Two pneumatic valves ride on the side of an 80 mm square mast and need a bracket, 60 a year. Measured from the mast's side face, its centre line and the level on which the first valve stands, the mast offers two M8 threads 38 and 72 mm below; the first valve, 52 mm in diameter and 92 mm tall with an M8 thread underneath, stands 40 mm out, and the second, 96 x 46 x 62 mm, is centred 121 mm out with its underside 8 mm up and its back 41 mm in front of the centre line, held by two M5 threads in that back, 24 and 42 mm up. Together they weigh under 1 kg, but the bracket must take a 300 N knock at its outer edge.

One valve stands on its base and the other is held by its back, so the bracket needs three faces: a leg on the mast, a shelf, and an upright lip. One laser-cut sheet with two bends gives all three without welding.

The knock decides the thickness. The weakest section is the leg at its upper screw hole, where 61 mm of width remains: 300 N on 168 mm stresses 5 mm sheet to about 200 MPa there; 4 mm sheet would reach about 310 MPa and stay bent in S235.

The shelf runs 170 mm out, just past the second valve. The leg goes 92 mm down, with two 9 mm holes for the M8 screws. The lip is folded up along the outer 98 mm only, because the round valve needs no support there, and its 52 mm height covers both M5 screws. The second valve thus hangs 8 mm clear of the shelf and of the lip's 6 mm bend radius.

CAD program (CadQuery, mm):

```python
"""Valve bracket. A shelf with a leg folded down for the mast and a lip folded up for the second valve."""

import cadquery as cq

CLEAR = {4: 4.5, 5: 5.5, 6: 6.6, 8: 9, 10: 11, 12: 13.5, 16: 17.5, 20: 22}


class VALVE_BRACKET:
    t = 5
    r = 6
    leg = 92
    long = 170
    wide = 70
    lip_from = 72
    lip = 52
    holes = (-38, -72)
    valve = 121
    valve_holes = (24, 42)
    sensor = 40


def folded_angle(plane, foot, leg, t, r):
    """The section of a sheet folded square: its outer corner is the origin, the foot runs to +x and the leg to -y."""
    return (
        cq.Workplane(plane)
        .moveTo(foot, 0)
        .lineTo(r + t, 0)
        .tangentArcPoint((0, -r - t), relative=False)
        .lineTo(0, -leg)
        .lineTo(t, -leg)
        .lineTo(t, -t - r)
        .tangentArcPoint((t + r, -t), relative=False)
        .lineTo(foot, -t)
        .close()
    )


v = VALVE_BRACKET
lip_face = -v.wide / 2 - v.r - v.t
lip_plane = cq.Plane(origin=(v.long, lip_face, -v.t), xDir=(0, 1, 0), normal=(-1, 0, 0))

shelf = folded_angle(cq.Plane.named("XZ"), v.long, v.leg, v.t, v.r).extrude(v.wide / 2, both=True)
lip = folded_angle(lip_plane, v.wide / 2, v.lip + v.t, v.t, v.r).extrude(v.long - v.lip_from)

mast_holes = (
    cq.Workplane("YZ")
    .pushPoints([(0, z) for z in v.holes])
    .circle(CLEAR[8] / 2)
    .extrude(v.t, both=True)
)
sensor_hole = cq.Workplane("XY").center(v.sensor, 0).circle(CLEAR[8] / 2).extrude(v.t, both=True)
valve_holes = (
    cq.Workplane("XZ", origin=(0, lip_face, 0))
    .pushPoints([(v.valve, z) for z in v.valve_holes])
    .circle(CLEAR[5] / 2)
    .extrude(v.t, both=True)
)

result = shelf.union(lip).cut(mast_holes).cut(sensor_hole).cut(valve_holes)
```
